A raised floor stands on steel columns, and this part is the foot that spreads each column's load on a concrete slab. Datum: column axis, slab surface.

- Carries an upright steel tube, 22 mm outside and 16.2 mm bore, joined on the axis.
- A 16 mm rod inside the tube comes down to 3 mm above the slab; nothing may stand in its way.
- Held by adhesive, or by M6 anchors on a 72 mm circle, with some freedom to turn the foot.
- Must stay within a 110 mm circle.
- Loads: 16 kN down the axis, or 3.5 kN down at 37 mm from it. It must not tip when loose.
- Liquid from the finishing bath must drain from the tube.
- Dry indoor void, occasional damp.
- 400,000 a year.

The off-centre load acts at 37 mm, so a 96 mm disc, with its rim at 48 mm, stands without tipping and stays inside the 110 mm circle.

At 400,000 a year I press it from 2.5 mm S355 steel: blank, emboss, trim, pierce. It is zinc plated after the tube is welded on.

The tube stands in a central well whose floor lies on the slab. The floor's top is at 2.5 mm, which leaves 0.5 mm under the rod. Its flat is about 24 mm across, enough for the 22 mm tube, and the sloping wall leaves a groove for the weld.

A ring boss, raised 4 mm, surrounds the well. Four beads, 2.5 mm high, run from it to the rim and stiffen the disc against the off-centre load. Between them lie two 6.6 mm holes and two slots, 12 mm long round the circle, which let the foot turn a little over its anchors. An 8 mm hole in the well drains the tube.

CAD program (FreeCAD, mm):

```python
"""Base plate. Round foot with a ring boss, four beads and four anchor holes."""

from math import cos, radians, tan

import FreeCAD as App
import Part
from FreeCAD import Vector

BASE_D = 96
BASE_T = 2.5
BOSS_D, BOSS_H = 44, 4
WELL_D, WELL_SLOPE, DRAIN_D = 28, 30, 8  # the tube stands in a well at slab level
BEAD_W, BEAD_H = 8, 2.5
ANCHOR_PCD, ANCHOR_D, SLOT_W, SLOT_L = 72, 6.6, 6.6, 12  # for M6 anchors
FORM_R, TOOL_R = 1.25, 70

ORIGIN, Z_AXIS = Vector(0, 0, 0), Vector(0, 0, 1)


def pressed_section(corners, t, side):
    """All that lies below one face of a pressed sheet (side 1 or -1); corners trace its middle line."""
    points = [Vector(x, 0, z) for x, z in corners]
    shift = side * t / 2
    start = points[0] + Vector(0, 0, shift)
    stop = points[-1] + Vector(0, 0, shift)
    edges = []
    end = start
    for before, corner, after in zip(points, points[1:], points[2:]):
        d1 = (corner - before).normalize()
        d2 = (after - corner).normalize()
        n1 = Vector(-d1.z, 0, d1.x)
        n2 = Vector(-d2.z, 0, d2.x)
        half_turn = d1.getAngle(d2) / 2
        run = FORM_R * t * tan(half_turn)
        rise = FORM_R * t * (1 / cos(half_turn) - 1)
        if d2.z < d1.z:  # a crest is rounded downwards
            rise = -rise
        first = corner - d1 * run + n1 * shift
        middle = corner + (n1 + n2).normalize() * (rise + shift)
        last = corner + d2 * run + n2 * shift
        edges.append(Part.LineSegment(end, first).toShape())
        edges.append(Part.Arc(first, middle, last).toShape())
        end = last
    floor = [Vector(stop.x, 0, -4 * t), Vector(start.x, 0, -4 * t)]
    edges += Part.makePolygon([end, stop, *floor, start]).Edges
    return Part.Face(Part.Wire(edges))


def base_form(side):
    """The solid below the base plate's top (side 1) or underside (side -1)."""
    well = [(WELL_D / 2, 0), (WELL_D / 2 + BOSS_H * tan(radians(WELL_SLOPE)), BOSS_H)]
    boss = pressed_section(
        [(0, 0), *well, (BOSS_D / 2, BOSS_H), (BOSS_D / 2 + BOSS_H, 0), (TOOL_R, 0)], BASE_T, side
    )
    foot = BEAD_W / 2 + BEAD_H
    half = [(BEAD_W / 2, BEAD_H), (foot, 0), (foot + BASE_T, 0)]
    bead = pressed_section([*[(-x, z) for x, z in reversed(half)], *half], BASE_T, side)
    bead = bead.translated(Vector(0, BOSS_D / 2 - BASE_T, 0)).extrude(Vector(0, TOOL_R, 0))
    form = boss.revolve(ORIGIN, Z_AXIS, 360)
    form = form.multiFuse([bead.rotated(ORIGIN, Z_AXIS, 90 * i) for i in range(4)])
    return form.removeSplitter().translated(Vector(0, 0, BASE_T / 2))


def blank_cylinder(d, x=0):
    """An upright cylinder that reaches well past both faces of the plate."""
    return Part.makeCylinder(d / 2, 6 * BASE_T, Vector(x, 0, -3 * BASE_T))


def anchor_slot():
    """A slot on the x axis, long across it."""
    x, r, y = ANCHOR_PCD / 2, SLOT_W / 2, (SLOT_L - SLOT_W) / 2
    z = -3 * BASE_T
    a, b = Vector(x + r, -y, z), Vector(x + r, y, z)
    c, d = Vector(x - r, y, z), Vector(x - r, -y, z)
    outline = Part.Wire([
        Part.LineSegment(a, b).toShape(),
        Part.Arc(b, Vector(x, y + r, z), c).toShape(),
        Part.LineSegment(c, d).toShape(),
        Part.Arc(d, Vector(x, -y - r, z), a).toShape(),
    ])
    return Part.Face(outline).extrude(Vector(0, 0, 6 * BASE_T))


upper, lower = base_form(1), base_form(-1)
holes = [blank_cylinder(DRAIN_D)]
holes += [blank_cylinder(ANCHOR_D, ANCHOR_PCD / 2).rotated(ORIGIN, Z_AXIS, a) for a in (135, 315)]
holes += [anchor_slot().rotated(ORIGIN, Z_AXIS, a) for a in (45, 225)]
base = blank_cylinder(BASE_D).cut(holes).common(upper).cut(lower).removeSplitter()

result = base
Part.show(result)
```
